Crew stand and step on a dolly's deck in wet shoes. One aluminium deck segment needs an anti-slip surface that stays down and leaves its fittings free.

With x across and y outward from the dolly's centre, the segment has:

- a straight inner edge at y = 238 mm;
- seams to its neighbours along both 45 degree lines;
- a round outer edge of 456 mm radius, which reaches y = 525 mm;
- clamp blocks in a strip 33 mm wide beside each seam;
- 20 mm accessory holes at x = ±270, y = 365 mm;
- steering sockets 46 mm wide at x = ±310, y = 310 mm;
- five M4 countersunk screws, flush with its top, at (0, 519), (±100, 244) and (±190, 477) mm, which hold its plate to its frame.

The surface must not be a trip edge: 3 mm at most. It sees sun, rain and grit. Two segments a dolly, 80 mats a year.

EPDM stands up to sun and rain, and a 2 mm sheet stays under the trip limit. It is glued over its whole area, so no edge is left loose. Its rim covers the five plate screws, which are therefore tightened first; to reach one later, the rim must be peeled there and glued again.

The outline keeps 4 mm inside the inner and outer edges, where shoes would otherwise peel it. It stays 36 mm from the seams, 3 mm clear of the clamp blocks. Its lines beside the seams and along the outer edge run on until they meet at x = ±328 mm, and clear the steering sockets by 13 mm.

Straight sides at x = ±252 mm would pass beside the accessory holes, but would leave each outer corner bare, up to 103 mm wide, and a wet shoe slips on bare aluminium. So the mat covers the corners, and a 36 mm hole in it leaves each accessory hole 8 mm free all round.

For grip, slots 5 mm wide run through the sheet every 26 mm, at 60 degrees to the inner edge. Their edges catch a sole whether the foot slides across or outward. Each slot ends 5 mm inside the outline and 5 mm short of the two holes, so the mat remains one piece for gluing. Laser cutting makes outline, holes and slots together, without a cutting die for 80 mats.

The model, in FreeCAD:

```python
"""Side deck mat."""

import math

import FreeCAD as App
import Part
from FreeCAD import Vector

MAT_T = 2
DECK_INNER = 238
DECK_END = 415
DECK_SIDE = 525
DECK_CORNER = 355
MAT_SEAM, TREAD_PITCH, TREAD_W, TREAD_ANGLE = 36, 26, 5, {"end": -45, "side": 60}
ACCESSORY_AT, MAT_HOLE = (270, 365), 36  # the deck's accessory holes, and the wider holes round them in the mat
UP = Vector(0, 0, 1)


def mirrored(half):
    """An outline that is symmetric about u = 0, from its right half."""
    return [*half, *[(-u, v) for u, v in reversed(half) if u]]


def deck_field(kind, inset, beside, half=DECK_CORNER):
    """The middle of a segment: so far inside its edges, and so far from both seams."""
    near, slant = DECK_INNER + inset, beside * math.sqrt(2)
    far = DECK_END - inset if kind == "end" else DECK_SIDE
    rise = DECK_SIDE - DECK_CORNER
    radius = (rise**2 + DECK_CORNER**2) / (2 * rise)
    points = [Vector(u, v, 0) for u, v in mirrored([(near - slant, near), (half, half + slant), (half, far)])]
    field = Part.Face(Part.makePolygon(points + points[:1])).extrude(UP * MAT_T)
    return field.common(Part.makeCylinder(radius - inset, MAT_T, Vector(0, DECK_SIDE - radius, 0)))


def bar(length, width, v=0):
    """A flat bar along the treads, centred so far beside the origin."""
    box = Part.makeBox(length, width, MAT_T, Vector(-length / 2, v - width / 2, 0))
    return box.rotated(Vector(0, 0, 0), UP, TREAD_ANGLE[kind])


kind = "side"

slots = Part.makeCompound([bar(4 * DECK_SIDE, TREAD_W, i * TREAD_PITCH) for i in range(-23, 24)])
slots = deck_field(kind, 9, MAT_SEAM + 5).common(slots)
for x, y in mirrored([ACCESSORY_AT]):  # the slot that meets a hole stops 5 short of it
    slots = slots.cut(bar(MAT_HOLE + 10, TREAD_PITCH).translated(Vector(x, y, 0)))

part = deck_field(kind, 4, MAT_SEAM)
part = part.cut(Part.makeCompound([slot for slot in slots.Solids if slot.Volume > 20 * TREAD_W * MAT_T]))
for x, y in mirrored([ACCESSORY_AT]):
    part = part.cut(Part.makeCylinder(MAT_HOLE / 2, 3 * MAT_T, Vector(x, y, -MAT_T)))

result = part
Part.show(result)
```
